When power drops, a robot joint is held by a 3 mm pin that rises beside the motor shaft, 27 mm from its axis, and catches a wheel; the wheel then slips on the shaft at up to 1.9 Nm, so the stop is soft. The wheel turns loose on a 23.95 mm shaft end and carries a bonded friction ring on each face, 25 mm inside, 34 mm outside and 0.5 mm thick, between two washers that stand 2.9 mm apart. It must be caught within 60° of shaft rotation, whatever its position, and keep inside a radius of 36 mm; 15 are made a year.

A pin that must find a gap within 60° asks for six spokes. Through a 100:1 reducer, that is 0.6° at the joint.

The washers' 2.9 mm less two linings leaves 1.9 mm, so the wheel is a flat piece, laser cut from stainless sheet and tumbled. Stainless keeps rust from lifting the bonded rings.

The spokes reach out to 30 mm, past the pin's outer side at 28.5 mm. Between them, the rim lies at 21 to 22 mm: outside the linings' 17 mm, and well inside the pin. The spokes narrow outward, which leaves the pin wide gaps to rise into.

At 1.9 Nm the turning share of the pin's push is 1.9 / 0.027 = 70 N. The spoke's side stands 31° off the radius through the pin, so the whole push is 70 / cos 31° = 82 N. A round pin meets a straight edge along a line, at about 1000 MPa. That is past the stainless sheet's yield, but it only presses a flat less than 0.1 mm wide into the edge.

The bore is 24.2 mm, so the wheel turns free until it is caught. The pin then pushes it against the shaft, and at a friction of 0.15 the bore adds 82 x 0.012 x 0.15 = 0.15 Nm to the linings' grip. With linings that slip at up to 1.9 Nm by themselves, that would make 2.05 Nm, 8% too much, so the washers must be pressed together 8% less hard before the joint is built. Their wave spring is 6 mm high when free and gives 140 N at 3 mm. The designer of the turned collar under it is asked to make that 0.25 mm shorter, which leaves 140 x 2.75 / 3 = 128 N. The slip then reaches 1.9 x 0.92 + 0.15 = 1.9 Nm, and the wheel keeps its shape and place. At their weakest, the linings alone then hold 1.45 x 0.92 x 100 = 133 Nm at the joint, still above its rated 108 Nm.

The model, in build123d:

```python
"""Large brake star."""

from math import cos, radians, sin, tan
from types import SimpleNamespace as Sizes
from build123d import *

LARGE = Sizes(
    name="Large", d=116, wall=5, axis=62.5, branch=75, branch_d=114, blend=4, rim=37, top=68, dome=19, cap_wall=2.5, window=(44, 18),
    band=12, seat=112, band_d=115, spigot=104, screw=4, screws=8, screw_length=10, lip=8, boss=(50.5, 5.5), pocket=7, cap_screws=(50, 130, 230, 310), panels=(180,),
    # inside
    reducer=(110, 6, 28), reducer_pcd=102, face=-6, output=(76, 48), output_pcd=62, reducer_screw=35, reducer_screws=12, hub_screw=12, hub_screws=16, hub_web=4.5,
    flange=34, ledge=(91, 47), sleeve=(88, 76, 71), bearing=(25, 37, 7), bearing_name="6805", collar=30, shaft_end=24, shaft_bore=20,
    stator=(45, 38, 68), plate=79, pillar_pcd=82, pillar=23, star=(30, 22, 92.5), solenoid=(27, 14), spring=(34, 140), flats=22.4, circlip=(22.9, 1.2),
    ring=44.5, pole=2, reader=18.4, air_gap=0.7,
    tube=(19.05, 1.5), journal=18, bush=21, pcb=98, socket=(28, 39), motor_plug=15.6, wire=1.4, cable=4.5, seal=(55.7, 2.5), rated=108, peak=150)
STAR = 1.9
SOLENOID_ANGLE = 105


def polar(r, angle, *z):
    return (r * cos(radians(angle)), r * sin(radians(angle)), *z)


def around(count, start=0):
    return [start + 360 * k / count for k in range(count)]


def outline(points, plane=Plane.XY):
    """A sketch through points; a third number rounds that corner."""
    spots, turns = [Vector(*p[:2]) for p in points], []
    for k, (at, p) in enumerate(zip(spots, points)):
        a, b = ((other - at).normalized() for other in (spots[k - 1], spots[(k + 1) % len(spots)]))
        half, radius = radians(a.get_angle(b)) / 2, p[2] if len(p) == 3 else 0
        turns.append([at + a * radius / tan(half), at + (a + b).normalized() * (radius / sin(half) - radius), at + b * radius / tan(half)] if radius else [at])
    edges = []
    for turn, following in zip(turns, turns[1:] + turns[:1]):
        edges += [Edge.make_three_point_arc(*turn)] if len(turn) == 3 else []
        edges.append(Edge.make_line(turn[-1], following[0]))
    face = Face(Wire(edges))
    return plane * (face if face.normal_at().Z > 0 else -face)


def pierce(spots, d):
    """Round holes in the sketch that is being built."""
    with Locations(*spots):
        Circle(d / 2, mode=Mode.SUBTRACT)


def brake_star_flat(j):
    """Its linings, pressed with 128 N once the collar is 0.25 shorter, at a friction of 0.35 to 0.45, slip at 1.33 to 1.75 N m; the bore's friction adds up to 0.15.

    That holds 133 N m at the joint, and a stop from speed puts at most 150 through the reducer."""
    tip, root, _ = j.star
    with BuildSketch() as flat:
        add(outline([p for a in around(6, SOLENOID_ANGLE + 30) for p in (polar(root, a - 16), polar(tip, a - 6), polar(tip, a + 6), polar(root, a + 16))]))
        pierce([(0, 0)], j.shaft_end + 0.2)
    return flat.sketch


j = LARGE

with BuildPart() as part:
    extrude(brake_star_flat(j), STAR)

result = part.part
```
